Dirty water enters a pool robot's lift-out filter basket from below, and must not slip round the joint between basket and chassis. Here a raised ridge on the chassis, 187 x 52 mm outside and 180.6 x 45.6 mm inside, with corner radii of 10 and 6.8 mm, faces the flat underside of the basket round its inlet. The basket hangs from its own flange, which fixes the gap at 3 mm. When the basket is set in, only its empty weight, a few newtons, closes the joint; under water the polypropylene basket would float, and the pump's suction draws it down instead. The joint is opened after every clean. The basket's mesh keeps back grains of 180 microns, and the joint should do no worse. It stays wet with pool water; 20,000 a year.

With so little force to close it, a solid rubber seal would hold the basket up. Soft open-cell foam gives way instead. It need not be watertight; its pores only have to be finer than the 180 micron mesh, so that whatever seeps through is already filtered.

The foam is 4 mm thick and is squeezed to the 3 mm gap, by 25%. That leaves it something to take up if the ridge or the basket is not quite flat.

In plan it copies the ridge: 187 x 52 mm outside, 180.6 x 45.6 mm inside, a band 3.2 mm wide. A wider band would need more force and would hang over the ridge.

A flat ring like this is die cut from self-adhesive roll. It sticks to the chassis, so it stays behind when the basket is lifted out.

CAD program (build123d, mm):

```python
"""Seat gasket. Soft enough for the basket's weight to squeeze, and finer than its mesh."""

from build123d import *

INTAKE_L = 170
INTAKE_W = 24
SEAT_GASKET, SEAT_GASKET_T = (17, 10.6), 4  # how much longer than the intake it is, outside and inside
CHIMNEY_Y = 5.5
CUT = Mode.SUBTRACT


def seat_plan(more):
    return INTAKE_L + more, INTAKE_W + 2 * CHIMNEY_Y + more, 1.5 + more / 2


with BuildPart() as gasket:
    with BuildSketch():
        RectangleRounded(*seat_plan(SEAT_GASKET[0]))
        RectangleRounded(*seat_plan(SEAT_GASKET[1]), mode=CUT)
    extrude(amount=SEAT_GASKET_T)

result = gasket.part
```
